The side covers of a pool robot are held by screws at the bottom of round wells. A stopper closes each well, and the owner takes it out to change a track.

- Well: 28 mm across at the mouth, narrowing to 27.85 at a ledge 7 mm down. Below the ledge it is about 25 mm across.
- The screw's head, 8 mm across, stands 0.8 mm above the ledge.
- The stopper should lie flush with the cover.
- It must stay in through knocks, wall climbing and transport, but come out with a flat blade, many times.
- It need not be watertight, as the robot is flooded.
- Sun, chlorine and salt.
- 120,000 a year.

Nothing here needs strength; it needs grip that survives repeated use. A soft TPE stopper holds by its own squeeze and does not scratch the cover when it is prised out.

It is 7 mm high, so it sits on the ledge with its top flush. Two barbs run round the skirt, 28.9 mm across in a well of 27.9, so each is pressed in by about 0.5 mm a side. Two of them also keep the stopper from tilting. Their long flank faces inward and leads them in.

Underneath it is hollow, 4.6 mm deep. That clears the screw's head and leaves a skirt about 2.3 mm thick, which can flex. The top is 2.4 mm thick, with its edge broken by 0.6 mm to give a blade a start.

The mould parts at the upper barb, and the lower one strips out once the core has been drawn from the hollow. It stands 0.8 mm a side over the groove above it, so the skirt needs that room to bend inward.

CAD program (CadQuery, mm):

```python
"""Plug."""

import cadquery as cq

PLUG_D, PLUG_H = 28, 7

# Half a section, in radius and height, to revolve.
r = PLUG_D / 2 + 0.03
barbs = [corner for z in (0, 2.6) for corner in ((r - 0.4, z), (r + 0.4, z + 1.6), (r + 0.4, z + 2), (r - 0.1, z + 2.2))]
plug = (
    cq.Workplane("XZ")
    .polyline([(r - 2.2, 0), *barbs, (r, PLUG_H - 0.6), (r - 0.6, PLUG_H), (0, PLUG_H), (0, PLUG_H - 2.4), (r - 2.4, PLUG_H - 2.4)])
    .close()
    .revolve(360, (0, 0, 0), (0, 1, 0))
)

result = plug
```
